- Top end of a vertical ball screw slide: holds the motor and the screw's fixed bearings in line.
- Datum: heights from the profile's lower end, depths from its back, widths from its centreline.
- Profile: 40 wide, 18 deep, 202 high. Front groove 15.3 wide, floor at depth 15, free above height 173; M3 threads in it at heights 180 and 188. M4 threads in the top end at ±9.5, depth 12.
- Screw axis: depth 53. Bearing pair 22 mm outside, 14 long, from height 147; a retainer 36 mm long, with M3 screws at ±14.4, comes from above.
- Coupling: 20 mm diameter, heights 169.5 to 194.5.
- Motor: 60 square, 1.5 kg, face at height 210, spigot 38.1, M4 on 47.14 square.
- Below, a saddle (front at depth 37.5) rises to height 155, and its guide block (depth 31) to 167. Two pads stop the saddle there: 6 mm in diameter and 2 mm thick, glued under the seat at height 157, at ±10, depth 35.2.
- Thrust 450 N; 200 a year.

Separate motor and bearing blocks would have to be aligned at each assembly. One block of 6061-T6 lets the motor's 38.15 mm recess and the 22 mm bearing seat be bored in one set-up.

The bearing wall's top is at height 160.4, which makes the seat 13.4 mm deep, so the retainer presses every pair. Bearings made for mounting in pairs may each be 0.25 mm narrower than nominal: a pair of the full 14 mm stands 0.6 mm proud, and the narrowest, of 13.5 mm, still 0.1 mm. In a seat 13.8 mm deep the narrowest would lie 0.3 mm loose. As the retainer may span a gap of 0.6 mm, its M3 screws get only 0.25 N m, with threadlocker, lest they bend it: about 400 N each, so 800 N against the thrust of 450 N. The recess goes right through the 8 mm motor plate, and the retainer passes it.

A 15 mm tongue lies in the groove. It is pushed against one flank, with 0.3 mm free at the other, so the groove's width need not be exact. Two M3 screws hold it down, and two M4 screws go into the profile's end.

Between bearings and motor runs a trough that ends at depth 47, behind the screw's axis, so the coupling's clamp screws are open to the front. The underside is stepped to depths 38.5 and 32, 1 mm clear of saddle and block. The trough's floor is thinnest there, 6 mm. The thrust acts 15 mm from that section's middle: 6.8 N m, about 10 MPa.

The model, in CadQuery:

```python
"""Z motor seat. One piece holds the motor and the screw's fixed bearings in bores that are cut in line; its tongue lies in the rail's groove.

x is the height, y the width and z the depth, all from the brief's datum."""

import cadquery as cq

CLEAR = {3: 3.4, 4: 4.5, 5: 5.5, 8: 9}
COUNTERBORE = {3: 6, 4: 7.5, 5: 9.5}
LEAD_IN = 0.4
RAIL_W, BLOCK_H = 15, 16  # MGN15H
B708 = (8, 22, 7)
MOTOR_W = 60
MOTOR_HOLES = 47.14
MOTOR_RECESS = 38.15
MOTOR_PLATE_T = 8
MOUNT_R = 4
Z_LEN, Z_W, Z_H = 202, 40, 18
Z_RAIL_Z = 15
Z_PORTS = [(-9.5, 12), (9.5, 12)]
SCREW_Z = 53
SADDLE_T = 6.5
SADDLE_Z = Z_RAIL_Z + BLOCK_H
END_FRONT = 68
END_CHAMFER = 6
BOSS_X, BOSS_T, BOSS_EYE = 145, 15.4, 19  # the motor seat's bearing wall
CRADLE_Z, CRADLE_BORE = (Z_H + 0.5, 47), 30  # from that wall to the motor's flange, behind the coupling
TONGUE, TONGUE_SCREWS, TONGUE_SEAT = (175, 193), (180, 188), 33.5
SEAT_STEPS = [(157, SADDLE_Z + SADDLE_T + 1), (TONGUE[0], SADDLE_Z + 1)]  # x, z: the saddle and the block run in behind the bearings
FIXED_PAIR = (BOSS_X + 2, BOSS_X + 2 + 2 * B708[2])  # it stands 0.6 proud at its full width and 0.1 at its narrowest, for the retainer to press the outer rings
RETAINER_SCREWS = (-14.4, 14.4)


def block(xs, width, zs):
    return cq.Workplane("XY", origin=(xs[0], 0, zs[0])).box(
        xs[1] - xs[0], width, zs[1] - zs[0], centered=(False, True, False)
    )


top, face = BOSS_X + BOSS_T, Z_LEN + MOTOR_PLATE_T

wall = (
    block((BOSS_X, top), Z_W, (CRADLE_Z[0], END_FRONT))
    .edges("|X")
    .edges(">Z")
    .chamfer(END_CHAMFER)
)
motor_plate = (
    cq.Workplane("YZ", origin=(Z_LEN, 0, 0))
    .polyline([
        (Z_W / 2, 0),
        (MOTOR_W / 2, SCREW_Z - MOTOR_W / 2),
        (MOTOR_W / 2, SCREW_Z + MOTOR_W / 2),
        (-MOTOR_W / 2, SCREW_Z + MOTOR_W / 2),
        (-MOTOR_W / 2, SCREW_Z - MOTOR_W / 2),
        (-Z_W / 2, 0),
    ])
    .close()
    .extrude(MOTOR_PLATE_T)
    .edges("|X")
    .edges("not <Z")
    .fillet(MOUNT_R)
    .edges("|X")
    .edges("<Z")
    .fillet(2)
)
part = (
    wall
    .union(block((top, Z_LEN), Z_W, CRADLE_Z))
    .union(motor_plate)
    .union(block(TONGUE, RAIL_W, (Z_RAIL_Z, CRADLE_Z[0])))
)
for x, z in SEAT_STEPS:
    part = part.cut(block((BOSS_X, x), Z_W, (0, z)))

# H7 bores with a lead-in, in line along the screw
eye_r, bearing_r, cradle_r, recess_r = BOSS_EYE / 2, B708[1] / 2, CRADLE_BORE / 2, MOTOR_RECESS / 2
recess_x = Z_LEN - 0.5
bores = (
    cq.Workplane("XY", origin=(0, 0, SCREW_Z))
    .polyline([
        (BOSS_X, 0),
        (BOSS_X, eye_r),
        (FIXED_PAIR[0], eye_r),
        (FIXED_PAIR[0], bearing_r),
        (top - LEAD_IN, bearing_r),
        (top, bearing_r + LEAD_IN),
        (top, cradle_r),
        (recess_x, cradle_r),
        (recess_x, recess_r),
        (face - LEAD_IN, recess_r),
        (face, recess_r + LEAD_IN),
        (face, 0),
    ])
    .close()
    .revolve(360, (0, 0), (1, 0))
)

result = (
    part.cut(bores)
    .copyWorkplane(cq.Workplane("YZ", origin=(top, 0, SCREW_Z)))
    .pushPoints([(y, 0) for y in RETAINER_SCREWS])
    .hole(3, BOSS_T)
    .copyWorkplane(cq.Workplane("YZ", origin=(face, 0, SCREW_Z)))
    .rarray(MOTOR_HOLES, MOTOR_HOLES, 2, 2)
    .hole(4, MOTOR_PLATE_T)
    .copyWorkplane(cq.Workplane("YZ", origin=(face, 0, 0)))
    .pushPoints(Z_PORTS)
    .hole(CLEAR[4], MOTOR_PLATE_T)
    .copyWorkplane(cq.Workplane("XY", origin=(0, 0, CRADLE_Z[1])))
    .pushPoints([(x, 0) for x in TONGUE_SCREWS])
    .cboreHole(CLEAR[3], COUNTERBORE[3], CRADLE_Z[1] - TONGUE_SEAT)
)
```
